Customers screw their load to the push rod of an electric cylinder. The rod is a tube, so it needs an end piece with the standard thread. Measure from the tube's front face, forwards positive.

- Tube: stainless, 19.96 mm outside, with an M16 × 1 thread inside to −14 mm and a clear bore to −17 mm.
- Customer's side: M12 × 1.25, 24 mm of thread, as ISO 15552 size 40, with a thin locknut 18 mm across flats.
- A spanner must hold the rod while that locknut is tightened, so that the torque does not reach the guides inside.
- Load: 525 N push and pull, with 20 N across the thread's tip.
- Exposed to damp and to wiping.
- 500 a year.

The piece stays outside the cylinder and is nearly all threads and diameters. It is turned from 303, a stainless steel that cuts freely, and only the flats are milled.

A 12 mm plug with the M16 × 1 thread goes into the tube and stops short of the thread's end. A 2 mm collar of the tube's own 19.96 mm diameter seats on its face. Next comes a 16 mm neck, 8 mm long, with four flats 13 mm across for the spanner.

The stud is 26 mm long: a 2 mm relief and 24 mm of thread. The relief, 10.3 mm across, is the weakest section. Pull gives 525 / 83 = 6.3 MPa there and the side load 20 × 26 / 107 = 4.8 MPa, so the standard thread sets the size, not strength. A second relief behind the collar lets the plug screw fully home.

The part in FreeCAD (millimetres):

```python
"""Rod end."""

import FreeCAD as App
import Part
from FreeCAD import Vector

PLAY = 0.04  # off a turned or ground diameter that slides in its bore
EDGE = 0.3
ROD_D = 20
PLUG_D = 16
PLUG_L = 12
COLLAR_L = 2
NECK_D, NECK_L, FLATS = 16, 8, 13
STUD_D = 12
STUD_L = 26
SHOULDER = COLLAR_L + NECK_L
ROD_END_OUT = [(PLUG_D, -PLUG_L, 0.7), (PLUG_D, 0), (ROD_D - PLAY, 0, EDGE), (ROD_D - PLAY, COLLAR_L, EDGE), (NECK_D, COLLAR_L), (NECK_D, SHOULDER, EDGE), (STUD_D, SHOULDER), (STUD_D, SHOULDER + STUD_L, 0.9)]
ROD_END_RELIEFS = [(14.6, -2, 0), (10.3, SHOULDER, SHOULDER + 2)]


def chamfered(outline):
    """A closed turned outline as points in the XZ plane, with its chamfers drawn out."""
    corners, points = [Vector(p[0] / 2, 0, p[1]) for p in outline], []
    for k, (p, here) in enumerate(zip(outline, corners)):
        ways = [corners[k - 1], corners[(k + 1) % len(corners)]]
        points += [here + (way - here).normalize() * p[2] for way in ways] if len(p) > 2 else [here]
    return points


def half_section(outside):
    """The face that is revolved about Z: from an outside, solid to the axis."""
    points = chamfered(outside + [(0, outside[-1][1]), (0, outside[0][1])])
    return Part.Face(Part.makePolygon(points + [points[0]]))


def groove_ring(groove, mouth):
    floor, z0, z1 = groove
    base = Vector(0, 0, z0)
    return Part.makeCylinder(mouth / 2, z1 - z0, base).cut(Part.makeCylinder(floor / 2, z1 - z0, base))


end = half_section(ROD_END_OUT).revolve(Vector(0, 0, 0), Vector(0, 0, 1), 360)
for relief in ROD_END_RELIEFS:
    end = end.cut(groove_ring(relief, ROD_D)).removeSplitter()

# spanner flats
around = Part.makeCylinder(ROD_D / 2, NECK_L, Vector(0, 0, COLLAR_L))
square = Part.makeBox(FLATS, FLATS, NECK_L, Vector(-FLATS / 2, -FLATS / 2, COLLAR_L))
end = end.cut(around.cut(square)).removeSplitter()

result = end
Part.show(result)
```
